This is the chassis of a small ducted quadcopter. Datum: centre of the circuit boards, nose toward -y, millimetres. The left side is given; the right mirrors it.

- Two ring guards stand on the upper face, with axes at (33.8, -22.8) and (24.8, 27), bore radius 20.5 and wall 0.8. Air must pass through them.
- Each guard has three screw bosses of radius 1.6 on a 19 radius, at 87, 149 and 211 degrees (front) and 166, 228 and 290 degrees (rear). Their 1.4 mm screws enter from below.
- Behind each guard's first and last boss, a peg 0.9 across and 0.8 long points down on a 20.8 radius.
- M2 screws from below hold posts at (±12, -35) and (0, 35.5).
- Boards: M2 on a 16 mm square. Battery strap: 10 mm.
- Worst load: 10 N upward on one guard's axis.
- Mass up to 4 g.
- 5,000 a year, with no dedicated tooling.

The plate has to join scattered screw points without blocking the air, so I draw it as thin arms that follow the guards. Each arm runs from radius 20.3 to 21.9, under the ring's wall, and a lug of radius 1.8 reaches in under each boss. A tie about 2.1 mm wide joins the outer lugs on each side. Windows remove metal between the arms.

With so little width, the sheet must be strong: 7075-T6, 1 mm thick. I estimate about 270 MPa in the 10 N case against a yield near 500, still to be tested. Laser cutting makes this outline without a die.

The boss holes are 1.7 mm, which leaves 0.15 mm all round the screw for the guards' moulding shrinkage. Radial keyways 1.1 mm wide take the pegs, so they fix each guard's angle but let its radius vary. The sheet is thicker than the pegs are long, so none stands proud. Round holes are chamfered 0.2 mm underneath, where the screws enter. Bowed slots 2.1 mm wide take the strap.

The model, in FreeCAD:

```python
"""Bottom plate."""

import math
import FreeCAD as App
import Part
from FreeCAD import Vector

FRONT_ROTOR = (33.8, -22.8)  # axes of the left rotors; the right ones mirror them
REAR_ROTOR = (24.8, 27.0)
FRONT_TURN, REAR_TURN = 149, 228  # where the middle ear of each left duct points
FRONT_POST = (12, -35.0)
REAR_POST = (0, 35.5)
POSTS = [(-FRONT_POST[0], FRONT_POST[1]), FRONT_POST, REAR_POST]
EAR_CIRCLE_R = 19
EAR_SPREAD = 62
EAR_ANGLES = (-EAR_SPREAD, 0, EAR_SPREAD)
PEG_CIRCLE_R = 20.8
PEG_D = 0.9
PEG_ANGLES = (-EAR_SPREAD, EAR_SPREAD)
PLATE_T = 1.0
M2_HOLE, EAR_HOLE, CUTTER_R = 2.2, 1.7, 0.6  # the ear holes leave 0.15 all round for the duct's shrinkage
HOLE_LEAD = 0.2  # on the side where the screw enters
KEYWAY_W = PEG_D + 0.2  # runs from each outer ear hole out to the duct's peg
ARM_IN_R, ARM_OUT_R = 20.3, 21.9  # the arms run under the ducts' rings
LUG_R, LUG_BLEND, NOSE_LUG_WAY, TAIL_LUG_WAY = 1.8, 0.8, 255, 115
NOSE = [(0, -39.7, 0.6), (8.2, -35.2, 0.8), (11.7, -37.6, 1), (22, -34.1, 0)]
TAIL = [(10, 34.3, 0), (2.6, 35.8, 0.8), (1.6, 38, 1.6), (0, 38, 0)]  # behind the post
NOSE_SLOT = (-35.9, (5.2, -33), 1.5)  # apex, end, width
STACK = 16  # flight stack: 4 x M2 on a 16 x 16 square
SPINE_HOLES = [(-31.4, EAR_HOLE), (-24, M2_HOLE), (14, M2_HOLE)]  # y, diameter
SPINE_BOSS_R = 2.5
FRONT_WINDOW = [(1.2, -29.3, 1.8), (16, -31.7, 0), (16, -10.5, 0), (1.2, -10.5, 3.8)]
FRONT_WINDOW_R = (1.1, 2.6)  # where it meets the arm, fore and aft
SIDE_WINDOW = [(17, -3.3, 2.5), (34.4, -3.3, 0), (31.3, 8, 0), (17, 4.2, 2.5)]
SIDE_WINDOW_R = 1.5
REAR_WINDOW = [(0, 16.3, 20), (9, 15.2, 0), (5, 32.6, 0), (0, 32.6, 0)]
REAR_WINDOW_R = (0.8, 2.6)  # fore and aft
VENT_R, VENT_HEAD_R, VENT_RIB = 8, 3.7, 1.2  # two commas under the stack
STRAP_IN, STRAP_OUT, STRAP_HALF, STRAP_W = 10.2, 11.1, 6.7, 2.1  # three bowed slots round them
DUCTS = [(side * x, y, turn if side > 0 else 180 - turn) for (x, y), turn in ((FRONT_ROTOR, FRONT_TURN), (REAR_ROTOR, REAR_TURN)) for side in (1, -1)]
ORIGIN, UP = Vector(0, 0, 0), Vector(0, 0, 1)


def polar(centre, radius, angle):
    return Vector(centre[0] + radius * math.cos(math.radians(angle)), centre[1] + radius * math.sin(math.radians(angle)), 0)


EARS = [(polar((x, y), EAR_CIRCLE_R, turn + a), turn + a) for x, y, turn in DUCTS for a in EAR_ANGLES]  # centre, way out
KEYWAYS = [(polar((x, y), EAR_CIRCLE_R, turn + a), polar((x, y), PEG_CIRCLE_R, turn + a)) for x, y, turn in DUCTS for a in PEG_ANGLES]
TOP_HOLES = [(at, M2_HOLE, 0) for at in POSTS]  # centre, diameter, where the seam points
BOTTOM_HOLES = [*TOP_HOLES, *[(at, EAR_HOLE, way) for at, way in EARS], *[((0, y), d, 0) for y, d in SPINE_HOLES],
                *[((i * STACK / 2, j * STACK / 2), M2_HOLE, 0) for i in (-1, 1) for j in (-1, 1)]]


def line(a, b):
    return Part.LineSegment(a, b).toShape()


def arc(a, b, c):
    return Part.Arc(a, b, c).toShape()


def prism(edges):
    """A closed outline, as thick as the plate."""
    return Part.Face(Part.Wire(edges)).extrude(UP * PLATE_T)


def rounded(corners):
    """A polygon through (x, y, radius) corners."""
    points = [Vector(x, y, 0) for x, y, r in corners]
    bends = []
    for i, at in enumerate(points):
        r = corners[i][2]
        back = (points[i - 1] - at).normalize()
        ahead = (points[(i + 1) % len(points)] - at).normalize()
        half = back.getAngle(ahead) / 2
        inward = (back + ahead).normalize()
        reach = r / math.tan(half)
        bends.append((at + back * reach, at + inward * (r / math.sin(half) - r), at + ahead * reach))
    edges = []
    for i, bend in enumerate(bends):
        edges.append(line(bends[i - 1][2], bend[0]))
        if corners[i][2]:
            edges.append(arc(*bend))
    return prism(edges)


def both_sides(half):
    """The corners of a left half, and their mirror images."""
    return [c for c in half if c[0] or c[2]] + [(-x, y, r) for x, y, r in reversed(half) if x]


def corners_of(shape):
    """The upright edges at which the outline of a prism has a kink."""
    faces = [(face, face.Edges) for face in shape.Faces]

    def kinked(edge):
        at = edge.CenterOfMass
        ways = [face.normalAt(*face.Surface.parameter(at)) for face, edges in faces if any(edge.isSame(e) for e in edges)]
        return len(ways) == 2 and ways[0].cross(ways[1]).Length > 0.02
    return [e for e in shape.Edges if e.BoundBox.ZLength > PLATE_T / 2 and kinked(e)]


def slot(a, b, width):
    """A straight slot between two points."""
    along = (b - a).normalize() * (width / 2)
    across = Vector(-along.y, along.x, 0)
    return prism([line(a + across, b + across), arc(b + across, b + along, b - across),
                  line(b - across, a - across), arc(a - across, a - along, a + across)])


def chevron(apex, end, width):
    """A V-shaped slot that points to the nose."""
    left, right = [slot(Vector(0, apex, 0), Vector(side * end[0], end[1], 0), width) for side in (1, -1)]
    return left.fuse(right).removeSplitter()


def disc(centre, radius, seam):
    """A disc whose seam points along an angle."""
    at = Vector(*centre)
    return Part.makeCylinder(radius, PLATE_T, at).rotated(at, UP, seam)


def round_ducts(radius):
    """Discs about the four rotor axes."""
    return [disc((x, y), radius, turn + 180) for x, y, turn in DUCTS]


def comma():
    """One vent, with its tip rounded."""
    rib_r = VENT_HEAD_R + VENT_RIB
    rib = Vector(0, VENT_R - VENT_HEAD_R, 0)
    tip_y = ((VENT_R - CUTTER_R) ** 2 - (rib_r + CUTTER_R) ** 2 + rib.y ** 2) / (2 * rib.y)
    tip = Vector(-math.sqrt((VENT_R - CUTTER_R) ** 2 - tip_y ** 2), tip_y, 0)
    outward = (tip - ORIGIN).normalize()
    inward = (rib - tip).normalize()
    tip_out = tip + outward * CUTTER_R
    tip_in = tip + inward * CUTTER_R
    tip_mid = tip + (outward + inward).normalize() * CUTTER_R
    foot = Vector(0, -VENT_R, 0)
    neck = Vector(0, 2 * VENT_HEAD_R - VENT_R, 0)
    return prism([arc(tip_out, Vector(-VENT_R, 0, 0), foot),
                  arc(foot, Vector(VENT_HEAD_R, VENT_HEAD_R - VENT_R, 0), neck),
                  arc(neck, polar(rib, rib_r, 225), tip_in),
                  arc(tip_in, tip_mid, tip_out)])


def strap_slot():
    """A bowed slot with round ends."""
    rise = STRAP_OUT - STRAP_IN
    bow_r = (STRAP_HALF ** 2 + rise ** 2) / (2 * rise)
    centre = (STRAP_IN + bow_r, 0)
    spread = math.degrees(math.asin(STRAP_HALF / bow_r))
    first, last = 180 - spread, 180 + spread
    near, far = bow_r + STRAP_W / 2, bow_r - STRAP_W / 2
    first_tip = polar(polar(centre, bow_r, first), STRAP_W / 2, first - 90)
    last_tip = polar(polar(centre, bow_r, last), STRAP_W / 2, last + 90)
    return prism([arc(polar(centre, near, first), polar(centre, near, 180), polar(centre, near, last)),
                  arc(polar(centre, near, last), last_tip, polar(centre, far, last)),
                  arc(polar(centre, far, last), polar(centre, far, 180), polar(centre, far, first)),
                  arc(polar(centre, far, first), first_tip, polar(centre, near, first))])


def bottom_outline():
    """Chevron nose, four bays that follow the ducts, a lug under each ear, and the tail."""
    outer_front, outer_rear = polar(FRONT_ROTOR, EAR_CIRCLE_R, FRONT_TURN - EAR_SPREAD), polar(REAR_ROTOR, EAR_CIRCLE_R, REAR_TURN + EAR_SPREAD)
    lug_ways = [(EAR_SPREAD, NOSE_LUG_WAY), (-EAR_SPREAD, 180 - NOSE_LUG_WAY),
                (-EAR_SPREAD, TAIL_LUG_WAY), (EAR_SPREAD, 180 - TAIL_LUG_WAY)]
    bays = []
    for (x, y, turn), (end, way) in zip(DUCTS, lug_ways):
        lugs = []
        for angle, out in [(0, turn), (end, turn + end), (end, way)]:
            ear = polar((x, y), EAR_CIRCLE_R, turn + angle)
            lugs.append(slot(ear, polar(ear, 2 * LUG_R, out), 2 * LUG_R))
        bays.append(disc((x, y), ARM_IN_R, turn + 180).cut(lugs))
    outline = rounded(both_sides([*NOSE, (*FRONT_ROTOR, 0), (outer_front.x, outer_front.y, 0),
                                  (outer_rear.x, outer_rear.y, 0), (*REAR_ROTOR, 0), *TAIL]))
    outline = outline.cut(bays)
    # the tie between the outer lugs
    ties = [slot(Vector(side * outer_front.x, outer_front.y, 0), Vector(side * outer_rear.x, outer_rear.y, 0), 2 * LUG_R) for side in (1, -1)]
    outline = outline.fuse(ties).removeSplitter().Solids[0]
    return outline.makeFillet(LUG_BLEND, corners_of(outline))


def bottom_windows():
    """The openings of the bottom plate."""
    ducts = round_ducts(ARM_OUT_R)

    boss = disc((0, SPINE_HOLES[1][0]), SPINE_BOSS_R, 180)
    front = rounded(FRONT_WINDOW).cut([*ducts, boss]).removeSplitter().Solids[0]
    aft = max(corners_of(front), key=lambda e: e.CenterOfMass.y)
    front = front.makeFillet(FRONT_WINDOW_R[1], [aft])
    front = front.makeFillet(FRONT_WINDOW_R[0], corners_of(front))

    side = rounded(SIDE_WINDOW).cut(ducts).removeSplitter().Solids[0]
    side = side.makeFillet(SIDE_WINDOW_R, corners_of(side))

    rear = rounded(both_sides(REAR_WINDOW)).cut(ducts).removeSplitter().Solids[0]
    aft = sorted(corners_of(rear), key=lambda e: e.CenterOfMass.y)[-2:]
    rear = rear.makeFillet(REAR_WINDOW_R[1], aft)
    rear = rear.makeFillet(REAR_WINDOW_R[0], corners_of(rear))

    windows = [front, side]
    windows += [window.mirror(ORIGIN, Vector(1, 0, 0)) for window in (front, side)]
    windows += [rear, chevron(*NOSE_SLOT)]
    windows += [comma().rotated(ORIGIN, UP, turn) for turn in (0, 180)]
    windows += [strap_slot().rotated(ORIGIN, UP, turn) for turn in (0, 90, 180)]
    return windows


def screw_hole(centre, d, seam):
    """A hole through the plate, with a lead at the underside."""
    at = Vector(*centre)
    lead = Part.makeCone(d / 2 + HOLE_LEAD, d / 2, HOLE_LEAD, at)
    shank = Part.makeCylinder(d / 2, PLATE_T - HOLE_LEAD, at + UP * HOLE_LEAD)
    return lead.fuse(shank).rotated(at, UP, seam)


def make_bottom_plate():
    """The chassis; its underside is z = 0, and its screws enter there."""
    plate = bottom_outline().cut(bottom_windows())
    plate = plate.cut([slot(a, b, KEYWAY_W) for a, b in KEYWAYS])
    plate = plate.cut([screw_hole(at, d, seam) for at, d, seam in BOTTOM_HOLES])
    return plate.removeSplitter()


result = make_bottom_plate()
Part.show(result)
```
